A patrol vehicle's camera sits under a clear dome, and this base closes the dome from below against rain. The dome's flange, 60 mm across with a flat underside from radius 26 outward, has six round lugs, 5.6 mm across, with 2.4 mm holes on a 62 mm circle, the first at 30 degrees from forward; inside it, a 50 mm yoke plate that carries the camera is held by M2 screws at x ±22 mm from the pan axis. Below, a foot offers bosses on a 66 mm circle at 60, 120, 240 and 300 degrees. The base also houses an 18 x 22 mm controller board centred at x 8, an M8 panel socket in an 8.2 mm hole at x -9, and a 10 mm vent membrane; 200 a year.

The base has to seal, and a sintered print is too rough and porous for an O-ring. I mill it from 6061 and anodise it, with seal face, groove and pocket cut in one set-up.

The groove is 2.1 mm wide and 1.2 deep, for a 54 x 1.5 ring squeezed by 20%. It runs from radius 26.7 to 28.8, under the flange and inside the dome's screws, so those six M2 threads stay outside the seal.

The base is 10 mm high with a 2 mm floor, which leaves 8 mm for board and wires. The pocket is 46 mm long but only 36 wide, so the yoke's M2 threads at x ±22 find solid metal between pocket and groove. Four ears, 3 mm thick, reach the foot's bosses. The vent hole is 2.4 mm.

CAD program (CadQuery, mm):

```python
"""Camera base."""

import math
import cadquery as cq

CLEAR = {2: 2.4, 3: 3.4, 4: 4.5, 5: 5.5, 6: 6.6}  # clearance holes
CORD = 1.5
CORD_ROOM = 1.2
BASE_H = 10
BASE_D = 60
BASE_FLOOR = 2
BASE_BLEND = 2.5
POCKET_D, POCKET_W, POCKET_R, YOKE_TAP = 46, 36, 6, 5
VENT_AT = (0, -17)
JACK_X = -9
JACK_HOLE = 8.2
EAR_PCD, EAR_ANGLES, EAR_T, LUG_PCD, LUG_D = 66, (60, 120, 240, 300), 3, 62, 5.6
DOME_SEAL, DOME_GROOVE_W = 54, 2.1  # O-ring 54 x 1.5
YOKE_SCREWS = 44


def rods(d, z0, z1, points=((0, 0),)):
    return cq.Workplane("XY", origin=(0, 0, z0)).pushPoints(points).circle(d / 2).extrude(z1 - z0)


def lugs(d, z0, z1):
    return (
        cq.Workplane("XY", origin=(0, 0, z0))
        .polarArray(LUG_PCD / 2, 30, 360, 6)
        .circle(d / 2)
        .extrude(z1 - z0)
    )


def base_body(with_ears, z0, z1):
    """The base's round with its ears (below) or its lugs (above), blended as the cutter leaves them."""
    body = rods(BASE_D, z0, z1)
    if with_ears:
        ear = (
            cq.Workplane("XY", origin=(0, 0, z0))
            .moveTo(EAR_PCD / 2 - LUG_D, -LUG_D / 2)
            .lineTo(EAR_PCD / 2, -LUG_D / 2)
            .threePointArc((EAR_PCD / 2 + LUG_D / 2, 0), (EAR_PCD / 2, LUG_D / 2))
            .lineTo(EAR_PCD / 2 - LUG_D, LUG_D / 2)
            .close()
            .extrude(z1 - z0)
        )
        for angle in EAR_ANGLES:
            body = body.union(ear.rotate((0, 0, 0), (0, 0, 1), angle))
    else:
        body = body.union(lugs(LUG_D, z0, z1))
    return (
        body.edges("|Z")
        .filter(
            lambda e: abs(math.hypot(e.Center().x, e.Center().y) - BASE_D / 2) < 1e-3
            and abs(e.Center().y) > 1
        )
        .fillet(BASE_BLEND)
    )


ears = [
    (EAR_PCD / 2 * math.cos(math.radians(angle)), EAR_PCD / 2 * math.sin(math.radians(angle)))
    for angle in EAR_ANGLES
]
yoke_screws = [(-YOKE_SCREWS / 2, 0), (YOKE_SCREWS / 2, 0)]

pocket = (
    rods(POCKET_D, BASE_FLOOR, BASE_H)
    .intersect(cq.Workplane("XY").box(POCKET_W, 2 * POCKET_D, 2 * BASE_H, centered=(True, True, False)))
    .edges("|Z")
    .fillet(POCKET_R)
)

# the O-ring's groove
groove = (
    cq.Workplane("XY", origin=(0, 0, BASE_H - CORD_ROOM))
    .circle((DOME_SEAL + CORD + DOME_GROOVE_W) / 2)
    .circle((DOME_SEAL + CORD - DOME_GROOVE_W) / 2)
    .extrude(CORD_ROOM)
)

base = (
    base_body(True, 0, EAR_T)
    .union(base_body(False, EAR_T, BASE_H))
    .cut(pocket)
    .cut(groove)
    .cut(lugs(2, EAR_T, BASE_H))
    .cut(rods(2, BASE_H - YOKE_TAP, BASE_H, yoke_screws))
    .cut(rods(1.6, BASE_H - YOKE_TAP - 1, BASE_H, yoke_screws))
    .cut(rods(CLEAR[2], 0, EAR_T, ears + [VENT_AT]))
    .cut(rods(JACK_HOLE, 0, BASE_FLOOR, [(JACK_X, 0)]))
)

result = base
```
